To turn a robot's head, a micro servo drives an acetal gear of module 0.8 with 27 teeth, 20° pressure angle and 4 mm width at a ratio of 1:1, on a shaft 21.6 mm away; this part is the gear on the servo. The servo's output is a 21-tooth spline, 4.8 mm across, with an M2 thread 4 mm deep in its end; measured from that end, the servo's collar lies 3 mm below and a fixed platform, 17.9 mm in radius round the other shaft, 2.4 mm above, and the mating teeth run from 2.5 mm below to 1.5 mm above. It sees 0.18 N·m at stall, works indoors without oil changes, and is made 10,000 times a year.

With a ratio of 1:1 at 21.6 mm, the mating gear settles the teeth: 27 of module 0.8. What is left is the material, the hub and the body between them.

PA6 runs quietly against acetal, and a mould gives the teeth and the spline socket in one shot. At stall a tooth carries 0.18 N·m / 10.8 mm = 17 N. Over 4 mm of width, with a form factor of 0.35, that is about 15 MPa at its root.

The spline socket is 2.5 mm deep. The remaining 1.5 mm of hub lies under the M2 screw's head. The gear is 4 mm high, which leaves 0.5 mm to the servo's collar and 0.9 mm to the platform.

A ring-shaped recess 1 mm deep on each side leaves a 2 mm web. It keeps the section near that of the rim, so the gear shrinks evenly and stays round. The teeth are thinned for 0.16 mm of backlash in the pair.

The model, in CadQuery:

```python
"""Servo gear. Its axis is z, upward from the servo; the end of the servo's output lies at z = 95.1."""

import math
import cadquery as cq

CLEAR = 2.3
SERVO_L = 22.8
SERVO_END = 6.1
SERVO_MID = SERVO_END - SERVO_L / 2
SPLINE_D, SPLINE_TEETH, SPLINE_GRIP = 4.8, 21, 2.5  # 21-tooth micro servo spline
MODULE, TEETH, BACKLASH, GEAR_Z, GEAR_W = 0.8, 27, 0.16, 92.6, 4
YAW_SERVO_X = -SERVO_MID
YAW_SERVO_Y = -math.sqrt((MODULE * TEETH) ** 2 - YAW_SERVO_X**2)
MESH_ANGLE = math.degrees(math.atan2(YAW_SERVO_Y, YAW_SERVO_X))


def polar(r, angle):
    return r * math.cos(math.radians(angle)), r * math.sin(math.radians(angle))


def spline_socket(z0, z1):
    """The room for a servo's spline."""
    root, tip, half = SPLINE_D / 2 - 0.2, SPLINE_D / 2 + 0.02, 360 / SPLINE_TEETH / 2
    points = [polar(r, 2 * half * k + share * half) for k in range(SPLINE_TEETH) for r, share in ((tip, -0.4), (root, -0.25), (root, 0.25), (tip, 0.4))]
    return cq.Workplane("XY", origin=(0, 0, z0)).polyline(points).close().extrude(z1 - z0)


def gear_outline():
    """Involute teeth of 20 degrees; the first points straight away from the mating gear, so that a gap faces it."""
    pitch, angle = MODULE * TEETH / 2, math.radians(20)
    base, root, tip = pitch * math.cos(angle), pitch - 1.25 * MODULE, pitch + MODULE
    involute = lambda a: math.tan(a) - a
    half = lambda r: math.degrees((math.pi * MODULE - BACKLASH) / (4 * pitch) + involute(angle) - involute(math.acos(min(base / r, 1))))
    radii = (base, (base + pitch) / 2, pitch, (pitch + tip) / 2, tip)
    foot, step = half(base) + 0.5, 360 / TEETH
    outline = cq.Workplane("XY", origin=(0, 0, GEAR_Z)).moveTo(*polar(root, MESH_ANGLE - foot))
    for k in range(TEETH):
        mid = MESH_ANGLE + step * k
        rising = [polar(r, mid - half(r)) for r in radii]
        falling = [polar(r, mid + half(r)) for r in radii[::-1]]
        outline = (
            outline.lineTo(*rising[0])
            .spline(rising[1:], includeCurrent=True)
            .lineTo(*falling[0])
            .spline(falling[1:], includeCurrent=True)
            .lineTo(*polar(root, mid + foot))
            .lineTo(*polar(root, mid + step - foot))
        )
    return outline.close()


top = GEAR_Z + GEAR_W
gear = gear_outline().extrude(GEAR_W)
for z0, z1 in ((GEAR_Z, GEAR_Z + 1), (top, top - 1)):
    groove = cq.Workplane("XZ").polyline([(4.3, z0), (8, z0), (7.9, z1), (4.4, z1)]).close().revolve(360, (0, 0, 0), (0, 1, 0))
    gear = gear.cut(groove)
gear = gear.cut(spline_socket(GEAR_Z - 1, GEAR_Z + SPLINE_GRIP))
gear = gear.cut(cq.Workplane("XY", origin=(0, 0, GEAR_Z)).circle(CLEAR / 2).extrude(GEAR_W + 1))

result = gear
```
